Please design the dark face window of a restaurant robot. It lies in a shallow recess in a ball-shaped head of 122 mm radius and must finish flush with it. The recess is 2.45 mm deep, including 0.15 mm of tape. Seen from the front, its floor measures 204 x 130 mm, centred 5 mm below the ball's middle, and its walls stand square to the ball. Its four sides bow outward and its corners have a 21 mm radius.

From the ball's middle, these parts show through:

- two lit eye lenses, 21.9 mm in diameter, 42 mm to each side and 8 mm down, pointing straight out from the ball's middle
- a camera barrel of 8.9 mm, in the centre and 8 mm down, facing forward
- a sensor barrel of 7.9 mm, in the centre and 42 mm up, facing forward

The electronics behind must not be visible. It is wiped daily. We build 300 robots a year.

Smoked acrylic hides the electronics, keeps a gloss and can be formed over a simple mould, which is all that 300 a year justify. It must be wiped with soapy water, as alcohol cleaners craze acrylic. A 3 mm sheet draws down to about 2.3 mm. With the tape, that fills the recess and brings the outside to the ball's 122 mm radius.

The whole window is part of one sphere, so the mould is a plain ball and the visor follows the head without a step. The outline is routed after forming, with the cutter pointing at the ball's middle, so that the edge runs square to the ball as the recess's walls do. Seen from the front, the visor's inside measures 203.2 x 128.5 mm with 20 mm corners, and its outside about 207 x 131 mm. This leaves a gap of about 1 mm on every side (0.9 to 1.2 mm) for forming tolerance and paint. An edge cut straight from the front, 1 mm inside the outline of the recess's floor, would leave 2.6 mm at the surface above, 3.0 mm below, 5.7 mm at the sides and nearly 8 mm in the lower corners, a groove that gathers dirt.

Tinted sheet would dim the eyes and the camera, so each gets its own hole: 22, 9 and 8 mm. The eye holes are cut square to the surface, as the lenses point outward. The other two are cut straight from the front.

The part in build123d (millimetres):

```python
"""Visor."""

import math
from build123d import *

SIDES = (1, -1)
TOP = (Align.CENTER, Align.CENTER, Align.MAX)
HEAD_R = 122
VISOR_W, VISOR_CORNER_W, VISOR_H, VISOR_BOW, VISOR_Z, VISOR_CORNER_R, VISOR_T = 203.2, 180, 128.5, 4, -5, 20, 2.3  # the outline is the inside's
VISOR_R = HEAD_R - VISOR_T
EYE_X, EYE_Z, EYE_D, CAMERA_D, SENSOR_Z, SENSOR_D = 42, -8, 22, 9, 42, 8
EYES = [Plane((0, 0, 0), z_dir=(s * EYE_X, -math.sqrt(HEAD_R**2 - EYE_X**2 - EYE_Z**2), EYE_Z)) for s in SIDES]


def visor_outline(grown=0):
    """The visor's inside from the front: bowed a little above and below, and more at the sides."""
    x, corner, z = VISOR_W / 2 + grown, VISOR_CORNER_W / 2 + grown, VISOR_H / 2 - VISOR_BOW + grown
    with BuildSketch() as sketch:
        with BuildLine():
            for s in SIDES:
                ThreePointArc((s * corner, VISOR_Z - s * z), (s * x, VISOR_Z), (s * corner, VISOR_Z + s * z))
                ThreePointArc((s * corner, VISOR_Z + s * z), (0, VISOR_Z + s * (z + VISOR_BOW)), (-s * corner, VISOR_Z + s * z))
        make_face()
        fillet(sketch.vertices(), VISOR_CORNER_R + grown)
    return sketch.sketch


def visor_holes():
    holes = [(eye.offset(HEAD_R + 3).location, EYE_D) for eye in EYES]
    return holes + [(Plane.XZ.offset(math.sqrt(HEAD_R**2 - z**2) + 3).location * Pos(0, z), d) for z, d in ((EYE_Z, CAMERA_D), (SENSOR_Z, SENSOR_D))]


with BuildPart() as inside:
    Sphere(VISOR_R, rotation=(0, 0, 90))
    extrude(Plane.XZ * visor_outline(), amount=HEAD_R, mode=Mode.INTERSECT)

with BuildPart() as part:
    thicken(inside.faces().filter_by(GeomType.SPHERE), VISOR_T)  # its edge runs square to the ball, like the recess's walls
    for place, d in visor_holes():
        with Locations(place):
            Cylinder(d / 2, 10, align=TOP, mode=Mode.SUBTRACT)

result = part.part
```
